A work basket turns on a box-shaped head at the end of a boom. This part is the box's outer wall, one on each side. Positions are forward and up from the hinge pin of the head.

- Top plate: underside at 318 mm, from 0 to 550 mm forward, 560 mm wide.
- Front plate: rear face at 530 mm, from 195 mm up.
- Sloping bottom plate: upper face on the line from (130, 70) to (530, 195), starting 15 mm up it.
- A hose bundle, 65 mm across, passes at (0, 90) in the plane of the wall and moves as the head tilts. It comes from inside and runs on outside: at (350, 220) its middle is 120 mm off the wall's outer face.
- A tilt sensor sits on the outside at (300, 235), on two M6 screws 80 mm apart, one above the other.
- With the basket swung aside, 24 kN m tilts the head sideways: about 44 kN up on one wall and down on the other.

Eighty a year, used out of doors in wet tunnels.

The wall closes a box against sideways tilt, so its work is shear in its own plane. A flat S355 plate of 12 mm, laser-cut, does that. It is lowest over the hollow at its rear, 118 mm high, and even there 44,000 / (118 × 12) = 31 N/mm². Were the whole force to act at the very rear edge, the strip over the hollow would bend most 120 mm further forward, where it is 122 mm high: 44,000 × 120 / (12 × 122² / 6) = 177 N/mm², half the yield point, without counting the top plate's help. The thickness is there for welding to the heavier plates round it and for the sensor's threads.

Three edges follow the neighbours: the top at 318 mm, the front at 530 mm and the slope of the bottom plate. The free rear edge starts 20 mm forward of the pin and goes down to 200 mm. From there it runs forward, round a hollow of 50 mm radius that reaches 170 mm forward of the pin, and back to the foot of that slope, 15 mm behind the bottom plate's rear end.

The hollow is for the hose bundle. In the wall's plane a straight slant to the foot would leave more than 80 mm from the metal to the bundle's middle. But the bundle crosses that plane aslant, and just outside it the middle comes within 20 to 27 mm of such a slant, less than the bundle's half width of 32 mm: the hoses would rub there. From the hollow's edge the middle stays 50 to 59 mm away, which leaves at least 17 mm free without a hose guide.

The two M6 holes for the sensor are tapped in every piece, so one cut part fits either side.

CAD program (CadQuery, mm):

```python
"""Knuckle side."""

import math
import cadquery as cq

PLATE = 20
KNUCKLE_X = (0, 550)
KNUCKLE_TOP = 318
KNUCKLE_CHIN = 195
KNUCKLE_BELLY = (130, 70)
KNUCKLE_T = 12
FEET = {"Inclinometer": {"x": 0, "y": 80, "thread": 6}}
SIDES = (1, -1)


def polar(r, angle, about=(0, 0)):
    return about[0] + r * math.cos(math.radians(angle)), about[1] + r * math.sin(math.radians(angle))


def heading(a, b):
    return math.degrees(math.atan2(b[1] - a[1], b[0] - a[0]))


def corners(x, y, about=(0, 0)):
    return sorted({(about[0] + a * x / 2, about[1] + b * y / 2) for a in SIDES for b in SIDES})


def foot_screws(unit, at=(0, 0)):
    return corners(FEET[unit]["x"], FEET[unit]["y"], at)


KNUCKLE_FACE = KNUCKLE_X[1] - PLATE
BELLY = (KNUCKLE_BELLY, (KNUCKLE_FACE, KNUCKLE_CHIN))
KNUCKLE_TILT = (300, 235)
HOSE_HOLLOW = (120, 150, -50)  # the hose bundle crosses the rear edge aslant, and needs 32 round its middle

# The hollow runs tangent into the edges on both sides of it
rear = (KNUCKLE_X[0] + 20, 200)
middle, r = HOSE_HOLLOW[:2], HOSE_HOLLOW[2]
came = heading(rear, middle) - math.degrees(math.asin(r / math.dist(rear, middle)))
goes = heading(middle, KNUCKLE_BELLY) + math.degrees(math.asin(r / math.dist(middle, KNUCKLE_BELLY)))
turn = (goes - came) % 360 - 360
hollow = [polar(r, came + turn * part - 90, middle) for part in (0, 0.5, 1)]

side = (
    cq.Workplane("XY")
    .moveTo(*BELLY[0])
    .lineTo(*BELLY[1])
    .lineTo(KNUCKLE_FACE, KNUCKLE_TOP)
    .lineTo(KNUCKLE_X[0] + 20, KNUCKLE_TOP)
    .lineTo(*rear)
    .lineTo(*hollow[0])
    .threePointArc(hollow[1], hollow[2])
    .close()
    .extrude(KNUCKLE_T / 2, both=True)
)

# The tapped holes that the inclinometer stands on
side = (
    side.faces(">Z")
    .workplane(origin=(0, 0, 0))
    .pushPoints(foot_screws("Inclinometer", KNUCKLE_TILT))
    .hole(FEET["Inclinometer"]["thread"])
)

result = side
```
